- Draws a brass valve tube tight into the ABS case of a diving mouthpiece unit and closes in its O-ring.
- Datum: the seat in the case; distances run outward.
- Case: the seat lies in a round recess, 22.6 mm across at the floor and 23 mm at its mouth, 4.0 mm out. Inside the seat is a 17.1 mm O-ring groove, open towards the nut.
- Tube: 9/16-18 UNF male thread, from 0.5 to 17.5 mm.
- The hose's swivel nut jams against this part at 9.3 mm.
- A rubber sleeve with a 19.8 mm bore covers everything from 4.2 mm outward.
- Tightened with a common spanner.
- Expanding gas chills the tube in 4 °C sea water; any extra surface for warmth is welcome.
- 5,000 a year.

The case is soft, so the seat decides the inner end: a 21.8 mm flange fills the recess and bears on 144 mm² of ABS outside the O-ring groove.

Brass C360 turns well and conducts heat; chrome protects it from the sea.

- **Length:** 9.3 mm, which puts the outer face where the swivel nut jams.
- **Thread:** the first 2 mm are bored clear, so the nut pulls down without binding on the thread's end. The other 7.3 mm are threaded.
- **Hexagon:** 17 mm across flats, outside the recess where a spanner reaches it. Its corners are turned down to 19.4 mm to go inside the rubber sleeve.
- **Fins:** a groove 1.3 mm wide and 18.5 mm across its floor splits the flange into two discs. It adds some surface, but inside the recess and behind the sleeve little water moves, so I count on no real protection from ice.

CAD program (CadQuery, mm):

```python
"""Tube nut. z runs along the valve tube: the seat in the case is at z = -36.5, and outward is -z."""

import math

import cadquery as cq

SWIVEL_THREAD = (14.29, 25.4 / 18)  # 9/16-18 UNF hose swivel
NUT_SEAT = -36.5
NUT_END = -45.8
COLLAR_D = 21.8
NUT_THREAD = NUT_SEAT - 2
NUT_FINS = NUT_SEAT - 3.9
NUT_AF = 17


def flats(across_flats, start, end):
    return (
        cq.Workplane("XY", origin=(0, 0, start))
        .circle(across_flats)
        .polygon(6, across_flats / math.cos(math.pi / 6))
        .extrude(end - start)
    )


nut = (
    cq.Workplane("XZ")
    .polyline([
        (0, NUT_SEAT),
        (COLLAR_D / 2, NUT_SEAT),
        (COLLAR_D / 2, NUT_SEAT - 1.6),
        (18.5 / 2, NUT_SEAT - 1.6),
        (18.5 / 2, NUT_FINS + 1),
        (COLLAR_D / 2, NUT_FINS + 1),
        (COLLAR_D / 2, NUT_FINS),
        (19.4 / 2, NUT_FINS),
        (19.4 / 2, NUT_END + 0.7),
        (NUT_AF / 2, NUT_END),
        (0, NUT_END),
    ])
    .close()
    .revolve(360, (0, 0, 0), (0, 1, 0))
    .cut(flats(NUT_AF, NUT_END, NUT_FINS))
    .faces(">Z")
    .workplane(origin=(0, 0, NUT_SEAT))
    .cboreHole(SWIVEL_THREAD[0], SWIVEL_THREAD[0] + 0.2, NUT_SEAT - NUT_THREAD)
)

result = nut
```
